Design the rear cover of an IP67 servo motor. It encloses the encoder and carries the cable receptacle on top. Measure back from its front face and up from the shaft's axis.

- Bracket: spigot 34.2 mm across, 2.4 mm long, with an O-ring 34 × 1 mm; M2 threads at (±17.5, ±11.9) mm. Shoulder screws, 2.7 mm across the shoulder, go in the upper two and clamp an earth plate there, which lies flush in the bracket's face
- Inside: a steel cup 33.4 mm across ends at 18.6 mm. A 2 mm foam pad on it must be squeezed
- Receptacle: metal base on a plane 19.8 mm up, centred 11.1 mm back (its contacts 10 mm), with four 2 mm tapping screws at ±14.5 mm across, 3.1 and 19.1 mm back. O-ring cord 1.5 mm; eight leads pass down inside it
- The 0.3 mm earth plate lies under the base's front part. Two rivet heads under the plate, 1.7 mm across and 0.4 mm high, stand at ±14.1 mm across, 7.7 mm back
- No wider than 40 mm
- Coolant outside, about 90 °C inside
- 100,000 a year

A closed cup with a connector box on it, splash-proof and near live leads, suits injection moulding in flame-retardant PBT-GF30. The cup draws along the shaft; one slide forms everything sunk into the receptacle's seat.

The cup's side wall is 1.45 mm and its end 1.6 mm. Inside it is 19.9 mm deep, which leaves 1.3 mm for the 2 mm pad, a squeeze of about a third. The cup's long faces have 0.7° of draft outside and 0.75° inside.

At the mouth a gland gives the 1 mm cord 0.78 mm, so it is squeezed by 22%. The seat's groove is 1.15 mm deep for the 1.5 mm cord, 23%. The window inside it is 18.2 × 8.4 mm.

The box is 33.4 mm wide at the top on a 29.2 mm neck. Pockets in the seat thin its walls, and the longer pair clears the rivet heads. Near the seal groove's four corners about 5 mm stays solid, over three times the cup's wall. It may sink there and take squeeze from the seal, so the groove's depth must be measured on the first mouldings and the mould corrected to hold 1.15 mm. The seat's front is sunk by 0.3 mm for the earth plate. The screw flange is 2.2 mm thick, with 2.8 mm holes for the shoulders and 2.4 mm holes below.

The part in CadQuery (millimetres):

```python
"""Encoder cover. z runs back along the shaft's axis from the front face at z = 0, x across the motor and y up."""

import math
import cadquery as cq

MOULD_DRAFT = 0.7
LEAD_IN, SMALL_R = 0.3, 0.8
PLAY = 0.1
M2_CLEAR = 2.4
M2_CORE = 1.6
FLANGE_T = 5.8
FRAME_AT = FLANGE_T
FRAME_L = 31.5
BRACKET_AT, BRACKET_L = FRAME_AT + FRAME_L, 7.2
COVER_SCREW = (17.5, 11.9)
COVER_SPIGOT_D = 34.2
COVER_AT = BRACKET_AT + BRACKET_L
COVER_L, COVER_D, COVER_EDGE = 21.5, 37.2, 1.5
COVER_FLANGE, COVER_FLANGE_T, COVER_FLANGE_D, COVER_FLANGE_R = (39.7, 27.9), 2.2, 41, 1.2
COVER_END_T = 1.6
COVER_GLAND = 0.78
COVER_GLAND_L = 1.35
BOX_L, BOX_W, BOX_NECK, BOX_TOP, BOX_UNDER, BOX_R, BOX_BEVEL = 22.6, 33.4, 29.2, 19.8, 14.3, 2, (1.2, 2)
NECK_FLARE = (32.8, 11.5, 14.7)  # the neck widens to this, between these heights
BOND_SHOULDER = 2.7
WINDOW = (18.2, 8.4)
BASE_SEAL = (22.2, 12.6)
BASE_SEAL_R = 2.4
BASE_GROOVE_W = 2
BASE_GROOVE_DEPTH = 1.15
PILOT_HOLE_L = 4.8
SEAT_POCKETS = ((14.1, 11.4, 2, 9.6, 4), (10.7, 19.3, 3.4, 2.2, 3.2))  # across, back, width, length, depth
RECEPTACLE_AT = 54.5
BASE_OFFSET = 1.1
BASE_SCREWS = (16, 29)
PLATE_T = 0.3
PLATE_STRIP = 2
PLATE_EAR_IN = 12.8
PLATE_CORNER = 1.5
PLATE_TAB = 9.2


def lean(height, angle):
    """How far a face that leans by angle moves over height."""
    return height * math.tan(math.radians(angle))


def mirrored(x, y):
    return [(x, y), (-x, y), (-x, -y), (x, -y)]


COVER_SCREWS = mirrored(*COVER_SCREW)
BOND_SCREWS, PLAIN_COVER_SCREWS = COVER_SCREWS[:2], COVER_SCREWS[2:]
SHELL_SCREWS = [(BASE_OFFSET + x, y) for x, y in mirrored(BASE_SCREWS[0] / 2, BASE_SCREWS[1] / 2)]
SEAT_Z = RECEPTACLE_AT - COVER_AT


def rounded_rect(width, length, radius):
    return cq.Sketch().rect(width, length).vertices().fillet(radius)


def at_height(y):
    """A workplane seen from above at height y; it extrudes downwards."""
    return cq.Workplane("XZ", origin=(0, y, 0))


def box_plan(width, length):
    """The connector box seen from above; its sides lean in behind the flange."""
    tail = width / 2 - lean(length - COVER_FLANGE_T, MOULD_DRAFT)
    points = [(-width / 2, 0), (width / 2, 0), (width / 2, COVER_FLANGE_T), (tail, length), (-tail, length), (-width / 2, COVER_FLANGE_T)]
    return cq.Sketch().polygon(points + points[:1]).vertices("<Y or >Y").fillet(BOX_R)


def cover_room():
    """The inside of the cup, with the gland of its seal."""
    bore, depth = COVER_SPIGOT_D / 2 + 0.06, COVER_L - COVER_END_T
    gland = COVER_SPIGOT_D / 2 + COVER_GLAND
    return (
        cq.Workplane("XZ")
        .polyline([(0, 0), (gland + LEAD_IN / 2, 0), (gland, LEAD_IN), (gland, COVER_GLAND_L), (bore, COVER_GLAND_L), (bore - lean(depth, MOULD_DRAFT), depth), (0, depth)])
        .close()
        .revolve(360, (0, 0, 0), (0, 1, 0))
        .faces(">Z").edges().fillet(SMALL_R)
    )


def plate_recess(grow):
    """The earth plate's bed seen from above: x across the motor, y back from the cover's face."""
    side, ear_in = BOX_W / 2 + grow, PLATE_EAR_IN - grow
    strip, tab = PLATE_STRIP + grow, PLATE_TAB + grow
    points = [(-side, 0), (side, 0), (side, tab), (ear_in, tab), (ear_in, strip), (-ear_in, strip), (-ear_in, tab), (-side, tab)]
    return cq.Sketch().polygon(points + points[:1]).vertices(">>Y[1]").fillet(PLATE_CORNER)


def seat_hollows():
    """All that is sunk into the top of the connector box."""
    seat = cq.Workplane("XZ", origin=(0, BOX_TOP, SEAT_Z))
    window = seat.placeSketch(rounded_rect(*WINDOW, 1)).extrude(BOX_TOP / 2, taper=MOULD_DRAFT)
    groove = (
        seat.placeSketch(rounded_rect(BASE_SEAL[0] + BASE_GROOVE_W, BASE_SEAL[1] + BASE_GROOVE_W, BASE_SEAL_R + BASE_GROOVE_W / 2))
        .extrude(BASE_GROOVE_DEPTH)
        .cut(
            seat.placeSketch(rounded_rect(BASE_SEAL[0] - BASE_GROOVE_W, BASE_SEAL[1] - BASE_GROOVE_W, BASE_SEAL_R - BASE_GROOVE_W / 2))
            .extrude(BASE_GROOVE_DEPTH)
        )
    )
    # Recess for the earth plate, and a bevel that clears its bend
    recess = at_height(BOX_TOP).placeSketch(plate_recess(LEAD_IN)).extrude(PLATE_T)
    bevel = (
        cq.Workplane("YZ")
        .polyline([(BOX_TOP - 2 * PLATE_T, 0), (BOX_TOP, 0), (BOX_TOP, 2 * PLATE_T)])
        .close()
        .extrude(BOX_W / 2, both=True)
    )
    pilots = (
        at_height(BOX_TOP)
        .pushPoints([(y, SEAT_Z + x) for x, y in SHELL_SCREWS])
        .circle(M2_CORE / 2)
        .extrude(PILOT_HOLE_L)
    )
    hollows = window.union(groove).union(recess).union(bevel).union(pilots)
    # Pockets that thin the walls; the longer pair also clears the earth plate's rivet heads
    for across, back, width, length, depth in SEAT_POCKETS:
        pocket = rounded_rect(width, length, SMALL_R)
        for x in (across, -across):
            hollows = hollows.union(
                cq.Workplane("XZ", origin=(x, BOX_TOP, back)).placeSketch(pocket).extrude(depth, taper=MOULD_DRAFT)
            )
    return hollows


# Connector box: a head on a neck
head = at_height(BOX_TOP).placeSketch(box_plan(BOX_W, BOX_L)).extrude(BOX_TOP - BOX_UNDER)
head = head.cut(
    cq.Workplane("YZ")
    .polyline([(BOX_UNDER, COVER_FLANGE_T), (BOX_UNDER + lean(BOX_L, MOULD_DRAFT), BOX_L), (BOX_UNDER, BOX_L)])
    .close()
    .extrude(BOX_W, both=True)
)
head = head.cut(
    cq.Workplane("YZ")
    .polyline([(BOX_TOP, BOX_L - BOX_BEVEL[0]), (BOX_TOP, BOX_L), (BOX_TOP - BOX_BEVEL[1], BOX_L)])
    .close()
    .extrude(BOX_W, both=True)
)
neck = at_height(BOX_UNDER + 1).placeSketch(box_plan(BOX_NECK, COVER_L)).extrude(BOX_UNDER / 2)
flare = (
    at_height(NECK_FLARE[1])
    .placeSketch(
        box_plan(BOX_NECK, COVER_L),
        box_plan(NECK_FLARE[0], COVER_L).moved(cq.Location(cq.Vector(0, 0, NECK_FLARE[1] - NECK_FLARE[2]))),
    )
    .loft(ruled=True)
)

# Cup and screw flange
end = COVER_D / 2 - lean(COVER_L - COVER_FLANGE_T, MOULD_DRAFT)
cup = (
    cq.Workplane("XZ")
    .polyline([(0, COVER_FLANGE_T), (COVER_D / 2, COVER_FLANGE_T), (end, COVER_L), (0, COVER_L)])
    .close()
    .revolve(360, (0, 0, 0), (0, 1, 0))
    .faces(">Z").edges().fillet(COVER_EDGE)
)
flange = (
    cq.Workplane("XY")
    .placeSketch(rounded_rect(*COVER_FLANGE, COVER_FLANGE_R))
    .extrude(COVER_FLANGE_T)
    .union(cq.Workplane("XY").circle(COVER_FLANGE_D / 2).extrude(COVER_FLANGE_T))
    .intersect(
        cq.Workplane("XY")
        .center(0, (BOX_UNDER + PLAY - BOX_TOP) / 2)
        .rect(COVER_FLANGE[0], BOX_UNDER + PLAY + BOX_TOP)
        .extrude(COVER_FLANGE_T)
    )
    .cut(cq.Workplane("XY").pushPoints(PLAIN_COVER_SCREWS).circle(M2_CLEAR / 2).extrude(COVER_FLANGE_T))
    .cut(cq.Workplane("XY").pushPoints(BOND_SCREWS).circle((BOND_SHOULDER + PLAY) / 2).extrude(COVER_FLANGE_T))
)

cover = head.union(neck).union(flare).union(cup).union(flange).cut(cover_room()).cut(seat_hollows())

result = cover
```
